Design the fixed jaw against which a rope grab's cam pinches 10 to 13 mm rope. Measured from its 8 mm holding pin (y up the rope, z from the back plate's face), the cam presses the rope toward it near -10,2 with up to 13 kN, and the plate offers a 6 mm hole, 3.5 mm deep, at -3.5,15.5. The pin has an 11 mm collar with a 90 degree cone underneath, and a hook sweeps over jaw and collar at z = 12.4; toward the carabiner the front plate comes down to z = 11, and the back plate ramps up at 25 degrees beyond a line through 9.8,0 and 3,17. The jaw also stops the rim of a lever's ring, radius 11.5 mm and from z = 4.1 to 10.3, when its centre reaches 15.7,28.1. It is used outdoors, and 10,000 are needed a year.

The rope face must take 13 kN without denting or rusting, so the jaw is 420 stainless, hardened to 42 HRC. Investment casting forms the curved face, the pocket and the stepped underside together; the bore is then reamed and countersunk.

The body is 12 mm high, which leaves 0.4 mm under the hook, and the 11.5 mm countersink lets the pin's collar sit flush. The rope face is hollow, with three grooves, 0.3 to 0.5 mm deep, across its toe for wet rope.

One pin alone would let the jaw turn. A cast peg, 5.9 mm across and 3.3 mm long, keys it to the plate's hole. With the pinch 2 mm above the pin and the peg 15.9 mm away, the peg takes about 13 x 2 / 15.9 = 1.6 kN.

A spur reaches out over the ramp to stop the ring. It is only 10 mm high, to pass under the front plate, and its underside is cut to clear the ramp.

The model, in FreeCAD:

```python
"""Anvil."""

import FreeCAD as App
import Part
from FreeCAD import Vector
from math import cos, radians, sin, tan


def polar(r, angle, about=(0, 0)):
    return about[0] + r * cos(radians(angle)), about[1] + r * sin(radians(angle))


RAMP = 25  # each plate steps toward the ring, at this slope
FIT = 0.1
EDGE = 0.6  # round on the castings
LATCH_R, LATCH_WAY = 37.5, -31.5
LATCH_AT = polar(LATCH_R, LATCH_WAY)
ANVIL_BORE = 8
COLLAR_SINK_D = 11.5
BACK_FOOT = [(23.5, 26), (56, -55)]  # where the back plate's ramp starts beside the anvil, measured from the cam's pivot
GRIP_R = 1
GRIP_PITCH = 2.6
GRIP_LIP = 2
POCKET_DEPTH, POCKET_R = 5.5, 0.8
ANVIL = [(-14, -5.5, 1), (1.5, -9, 8.5), (9.5, -3.5, 7.5), (7, 5.5, 5), (0.5, 8, 3.5), (2, 13.5, 3), (10, 15.5, 1),
         (5.7, 22.5, 1.5), (-1, 20.5, 6), (-6.5, 22, 1.5), (-8.5, 17, 12), (-9.5, 3, 29)]
ANVIL_POCKET = [(-6.5, 3.5, 1.5), (-1, 7.5, 1.5), (-2, 12, 5.5), (1.5, 17.5, 1.5), (-6, 18.5, 2.5)]
SPUR = [(0, 24), (4, 13), (14, 13), (14, 24)]  # lies low, under the front plate's step
ANVIL_T, SPUR_T = 12, 10
ANVIL_GRIPS = [polar(k * GRIP_PITCH, 69, (-12.6, -1.7)) for k in range(3)]
RAMP_GAP = 1.5  # between the anvil and the foot of the back plate's ramp
KEY_AT, KEY_HOLE, KEY_H = (-3.5, 15.5), 6, 3.3  # close peg that keys it to the back plate
MARK_D, MARK_DEPTH = 2.2, 0.25
SPUR_MARK = (6.7, 17.2)
ANVIL_MARKS = [(-5.3, 20.1), (-11.3, -3.5)]


def outline(corners, z=0):
    """The closed wire at height z with rounded corners, listed anticlockwise."""
    arcs = []
    for i, (x, y, r) in enumerate(corners):
        before, here, after = (Vector(*corners[k % len(corners)][:2], z) for k in (i - 1, i, i + 1))
        u, v = (before - here).normalize(), (after - here).normalize()
        centre = here + (u + v) * (r / u.cross(v).Length)
        start = here + u * (centre - here).dot(u)
        middle = centre + (here - centre).normalize() * r
        end = here + v * (centre - here).dot(v)
        arcs.append((start, middle, end))
    edges = []
    for i, (start, middle, end) in enumerate(arcs):
        edges.append(Part.Arc(start, middle, end).toShape())
        edges.append(Part.LineSegment(end, arcs[(i + 1) % len(arcs)][0]).toShape())
    return Part.Wire(edges)


def ramp():
    """The room of the back plate's ramp, with the gap around it."""
    start, end = (Vector(x - LATCH_AT[0], y - LATCH_AT[1], 0) for x, y in BACK_FOOT)
    along = end - start
    inward = Vector(0, 0, 1).cross(along).normalize()
    slope, reach = tan(radians(RAMP)), 10
    profile = [(-RAMP_GAP - 1 / slope, -1), (reach, -1), (reach, (reach + RAMP_GAP) * slope)]
    points = [start + inward * x + Vector(0, 0, z) for x, z in profile]
    return Part.Face(Part.makePolygon(points + points[:1])).extrude(along)


def marks(places, z):
    return [Part.makeCylinder(MARK_D / 2, 2 * MARK_DEPTH, Vector(x, y, z - MARK_DEPTH)) for x, y in places]


def grips(places, height):
    """The room of the grooves in a rope face of that height."""
    return [Part.makeCylinder(GRIP_R, height - GRIP_LIP, Vector(x, y, 0)) for x, y in places]


anvil = Part.Face(outline(ANVIL)).extrude(Vector(0, 0, ANVIL_T))
anvil = anvil.makeFillet(EDGE, [e for e in anvil.Edges if e.BoundBox.ZLength < 0.001])

spur_points = [Vector(x, y, SPUR_T) for x, y in SPUR]
spur_step = Part.Face(Part.makePolygon(spur_points + spur_points[:1])).extrude(Vector(0, 0, ANVIL_T))

pocket_floor = ANVIL_T - POCKET_DEPTH
pocket = Part.Face(outline(ANVIL_POCKET, pocket_floor)).extrude(Vector(0, 0, POCKET_DEPTH))
pocket = pocket.makeFillet(POCKET_R, [e for e in pocket.Edges if e.BoundBox.ZMax < pocket_floor + 0.001])

key = Part.makeCylinder((KEY_HOLE - FIT) / 2, KEY_H, Vector(*KEY_AT, -KEY_H))
key = key.makeChamfer(EDGE, [e for e in key.Edges if e.BoundBox.ZMax < -KEY_H + 0.001])

bore = Part.makeCylinder(ANVIL_BORE / 2, ANVIL_T + 2, Vector(0, 0, -1))
sink_r = COLLAR_SINK_D / 2
sink = Part.makeCone(0, sink_r, sink_r, Vector(0, 0, ANVIL_T - sink_r))

rooms = [
    spur_step,
    # The spur clears the back plate's ramp
    ramp(),
    pocket,
    *marks(ANVIL_MARKS, ANVIL_T),
    *marks([SPUR_MARK], SPUR_T),
    *grips(ANVIL_GRIPS, ANVIL_T),
    bore,
    sink,
]
for room in rooms:
    anvil = anvil.cut(room)

result = anvil.fuse(key).removeSplitter()
Part.show(result)
```
